- At each corner of a vehicle frame, an upright joins the main rail to the low cross member. Depths are from the rail's underside.
- The rail above is 40 mm wide. The cross member, 40 mm square, is centred 342 mm down, and the post ends flush with its underside.
- An impact bar's plate, 40 × 100 mm, bears on the outward face with M6 screws 232 and 302 mm down.
- On the front pair, a suspension link pulls or pushes 342 mm down with up to 2.8 kN. A gusset backs these posts from the rail to 300 mm down.
- Worst push on one bar plate: 2.7 kN, 267 mm down.
- Road spray and stones. The frame is powder coated after welding, and then a ribbed plastic plug closes the post's foot.
- 480 a year.

Bending at the rail decides the section. The bar's push gives 2.7 kN × 267 mm = 720 N·m. A 40 × 40 × 3 mm box tube takes that at about 147 MPa, below S235's 235. On the front pair the link's 2.8 kN acts only 42 mm below the gusset's foot, about 120 N·m, which is mild.

The 40 mm width matches the rail and the cross member, so the walls meet face to face for welding. Sawn square, the post is 362 mm long and needs no other end preparation.

Two 9 mm holes, countersunk to 11.5, sit 60 and 130 mm above the foot in the outward face. They take flush M6 rivet nuts, so the impact bar's plate lies flat and a bent bar can be changed. One drilling pattern serves all four corners.

The model, in CadQuery:

```python
"""Post. z = 0 is its foot and z points up, so the rail's underside is at z = 362; x points outward, to the impact bar's plate."""

import cadquery as cq

TUBE, RAIL_H, WALL, TUBE_R = 40, 60, 3, 4
DECK_Z = 582
FRAME_Z = 160
POST_L = DECK_Z - RAIL_H - FRAME_Z
BAR_Z = 255
BAR_PITCH = 70
RIVET_NUT = (9, 11.5)  # hole, sunk head
SIDES = (-1, 1)


def box_tube(width, height, length, wall=WALL):
    outer = (
        cq.Workplane("XY")
        .box(width, height, length, centered=(True, True, False))
        .edges("|Z")
        .fillet(TUBE_R)
    )
    bore = (
        cq.Workplane("XY")
        .box(width - 2 * wall, height - 2 * wall, length, centered=(True, True, False))
        .edges("|Z")
        .fillet(TUBE_R - wall)
    )
    return outer.cut(bore)


nuts = [(0, BAR_Z - FRAME_Z + s * BAR_PITCH / 2) for s in SIDES]

result = (
    box_tube(TUBE, TUBE, POST_L)
    .faces(">X")
    .workplane(origin=(0, 0, 0))
    .pushPoints(nuts)
    .cskHole(*RIVET_NUT, 90, depth=WALL)
)
```
